- Marks the zero position of a robot's forearm roll. One plate sits on the fixed housing and one on the turning forearm; a gauge with 4 mm pins fits both only when the axis is at zero.
- Datum: the middle of a flat cast pad, 24 mm wide and 54 mm high, about 210 mm from the roll axis.
- Pad: two M5 threads, 13 mm above and below the datum.
- The pads are as accurate as a casting drilled in a jig, so the plate must allow a small correction when the axis is first set.
- Load: a hand pushing the gauge in.
- Oil mist and dust; the gauge must still fit after years.
- 300 a year.

The plate carries one accurate hole and lets it be shifted once.

The gauge's hole, Ø4.05, is in the middle between the screws, so tightening them doesn't turn it away. The screw holes are Ø5.5 for M5, which lets the plate move 0.25 each way before it is clamped. At 210 from the axis that corrects 0.25/210 rad, about 0.07°.

The outline is 20 by 48 with 3 mm corners. Centred, it stays 2 to 3 inside the pad all round, so no edge catches a sleeve or a cable.

Laser-cut S235, 2.28 thick, is stiff enough for a hand-held gauge, and all holes come from the same cut as the outline. But a laser holds a hole only to about 0.1, and zinc narrows it further, so a 4 mm pin may not enter a hole simply cut at Ø4. The gauge's hole is therefore cut at Ø3.8, then reamed to Ø4.05 before plating. Zinc plating protects the steel in a layer of about 0.008, which leaves that hole at about 4.03, so the pin slides in. Paint would be too thick.

CAD program (CadQuery, mm):

```python
"""Zero plate."""

import cadquery as cq

SHEET = 2.28
ZERO_SCREWS = [(0, -13), (0, 13)]
GAUGE_HOLE = 4.05  # for a 4 mm pin: laser-cut at 3.8, then reamed to this before zinc plating

plate = (
    cq.Workplane("XY")
    .box(20, 48, SHEET, centered=(True, True, False))
    .edges("|Z")
    .fillet(3)
)
plate = plate.cut(cq.Workplane("XY").pushPoints(ZERO_SCREWS).circle(5.5 / 2).extrude(SHEET))
plate = plate.cut(cq.Workplane("XY").circle(GAUGE_HOLE / 2).extrude(SHEET))

result = plate
```
